A cantilever arm, a steel tube 80 mm wide, sits across an aluminium saddle and is fixed to it by one of these on each flank, so 200 a year. From the flank and the arm's cross line as datum, the saddle has M8 threads 20 mm out, at -68, 0 and +68 mm, and a 6 mm locating pin 20 mm out at +18 mm. The arm's overhang pulls up to 3 kN on the end thread. The tube's underside must hang 2 mm clear of the saddle, and the arm must sit square to it after welding. Two 8 mm thick ribs, 42 mm either side of the cross line, brace the part to the flank.

This is a ledge welded along the tube's flank. S235 flat bar suits it: it welds to the tube and only has to be sawn to 160 mm, which covers threads 136 mm apart.

It is 35 mm wide, so the 9 mm screw holes at 20 mm have 10.5 mm of steel outside them. The worst screw bends the ledge with 3 kN × 20 mm = 60 N m. If only 40 mm of length carries it, 20 mm of thickness gives 60,000 / (40 × 20²/6) = 22.5 MPa, so the foot stays stiff as well as strong.

Welding pulls the tube out of square, so the bar starts thicker and its sole is milled afterwards, 2 mm below the tube. The 9 mm screw holes and the reamed 6 mm hole are also made then. The same foot, turned round, serves the other flank and puts the two pins diagonally apart.

The part in build123d (millimetres):

```python
"""Arm foot. y = 0 lies on the tube's flank; z = 0 is the sole.

Both feet's soles are milled after welding, in one set-up and square to the seats of the arm's guide rails.
"""

from build123d import *

def row(count, pitch, middle=0):
    return [middle + (k - (count - 1) / 2) * pitch for k in range(count)]


def grid(xs, ys):
    return [(x, y) for x in xs for y in ys]


CLEAR = {4: 4.5, 5: 5.5, 6: 6.6, 8: 9, 12: 14}
LEAD_IN = 0.5
FOOT_L, FOOT_W, FOOT_T, FOOT_LINE = 160, 35, 20, 20
FOOT_SCREWS = row(3, 68)
FOOT_DOWEL = 18


def top(z):
    return Plane.XY.offset(z)


def spots(plane, points, back=False):
    """Places on a plane, pointing out of it, or out of its back."""
    return [plane.location * Pos(*p) * Rot(180 * back, 0, 0) for p in points]


def drilled(plane, points, d, depth):
    with Locations(*spots(plane, points)):
        Hole(d / 2, depth)


def reamed(plane, points, d, depth, back=False):
    """H7 bores with a lead-in."""
    with Locations(*spots(plane, points, back)):
        CounterSinkHole(d / 2, d / 2 + LEAD_IN, depth, 90)


def slab(xs, ys, zs, mode=Mode.ADD):
    with Locations(tuple(min(v) for v in (xs, ys, zs))):
        Box(*(abs(v[1] - v[0]) for v in (xs, ys, zs)), align=Align.MIN, mode=mode)


with BuildPart() as part:
    slab(row(2, FOOT_L), (0, FOOT_W), (0, FOOT_T))
    drilled(top(FOOT_T), grid(FOOT_SCREWS, [FOOT_LINE]), CLEAR[8], FOOT_T)
    reamed(Plane.XY, [(FOOT_DOWEL, FOOT_LINE)], 6, FOOT_T, back=True)

result = part.part
```
